One shaft for each source closes and opens all four poles of a transfer switch together. Distances run along the shaft from the frame plate's inner face.
- 0 to 3.4 mm: a bearing with a 10 mm bore.
- 3.5 to 6.5 mm: a steel crank, pressed on from the bearing's end. Its hole is 9.91 mm square with 2 mm corner radii, opened to 10.2 mm round between the flats.
- 6.6 to 17.2 mm: a plastic indicator, which grips a 9.96 mm square.
- Four contact carriers, centred at 30.5, 50.5, 70.5 and 90.5 mm, slide on with 10.1 mm square bores and must turn with the shaft. Their round 16 mm hubs run in the pole housings and carry the shaft there.
- The end plate's boss ends at 107.5 mm. At least 5 mm must stand out beyond, to drive add-on switches.
- Closed, the shaft holds 3.7 N m. Each opening ends in a blow on the crank, an estimated 2.6 kN at 17 mm from the axis.
- 6,000 operations, indoors; 20,000 pieces a year.

Six parts have to turn with this shaft, and all have square holes. Drawn 10 mm square bar with 2 mm corners therefore serves almost as delivered: it is sawn to 113 mm, and only the ends are turned. No keys or cross pins are needed.

The blow sets the steel. If all of it reached the square, 2,600 x 17 = 44 N m would give 44,200 / (0.208 x 10³) = 213 N/mm² in shear. Mild steel yields at about 235 / 1.73 = 136, so I use C45, zinc plated.

The journal is 9.9 mm across and 3.5 mm long. It passes freely through the crank's hole. A short cone then leads the crank onto its seat, where the corners are turned to 11.6 mm so that only the flats are pressed.

The blow also sets the seat's length. The crank drives on one strip of each flat, from 1.2 to 2.9 mm off its middle. On the 3 mm of the crank's plate alone, this strip is about 2.4 mm long behind the cone. If all of the blow reached it, 44,200 / (4 x 1.7 x 2.4 x 2.1) = 1,290 N/mm² would press on steel that yields at about 500. I therefore turn the corners as far as 11.5 mm, for a seat 8 mm long. Its strips are 7.4 mm long, which brings the pressure down to 44,200 / (4 x 1.7 x 7.4 x 2.1) = about 420 N/mm².

This seat needs changes to two neighbours. I ask the crank's designer for a hub with the same hole, which stands 5 mm out of the plate toward the indicator. I ask the indicator's designer for a recess 5 mm deep to take that hub. The indicator's grip, now only on the 3 mm next to the crank, has to move out behind the recess, where the bar keeps its full corners.

The outer end tapers to 9.5 mm, which helps the carriers on, and stands 5.5 mm out of the boss. It has a centre hole.

The model, in OpenSCAD:

```openscad
// Contact shaft.

$fn = 96;

SHAFT_SQUARE = 10;
SHAFT_CORNER = 2;
SHAFT_END = 213.5;
SHEET = 2.5;
CHEEK_RIGHT = 103;
INNER_RIGHT = CHEEK_RIGHT - SHEET;
LINK_THICK = 3;
CRANK_X = 105.5;
JOURNAL = 10;
JOURNAL_PLAY = 0.1;  // a bush closes by 0.04 when it is pressed in, and zinc takes 0.01
CRANK_SEAT = 11.6;
CRANK_HUB = 5;  // makes the crank's seat 8 long, as its plate's 3 would crush the flats
eps = 0.01;

// Drawn square bar with round corners.
module shaft_section() {
    offset(r = SHAFT_CORNER)
        square(SHAFT_SQUARE - 2 * SHAFT_CORNER, center = true);
}

SHAFT_LONG = SHAFT_END - INNER_RIGHT;
SHAFT_SHOULDER = CRANK_X - LINK_THICK / 2 - INNER_RIGHT;
SHAFT_LEAD = 0.6;
SHAFT_NOSE = 9.5;
SHAFT_CENTRE = 3.6;

journal = (JOURNAL - JOURNAL_PLAY) / 2;
nose = SHAFT_NOSE / 2;
seat = CRANK_SEAT / 2;
stop = SHAFT_SHOULDER + LINK_THICK + CRANK_HUB;

intersection() {
    // The profile is in (radius, height).
    rotate_extrude()
        polygon([
            [0, 0],
            [journal - 0.4, 0],
            [journal, 0.4],
            [journal, SHAFT_SHOULDER],
            [seat, SHAFT_SHOULDER + SHAFT_LEAD],
            [seat, stop],
            [nose + 2, stop],
            [nose + 2, SHAFT_LONG - 2],
            [nose, SHAFT_LONG],
            [SHAFT_CENTRE / 2, SHAFT_LONG],
            [0, SHAFT_LONG - SHAFT_CENTRE / 2]
        ]);
    translate([0, 0, -eps])
        linear_extrude(SHAFT_LONG + 2 * eps)
            shaft_section();
}
```
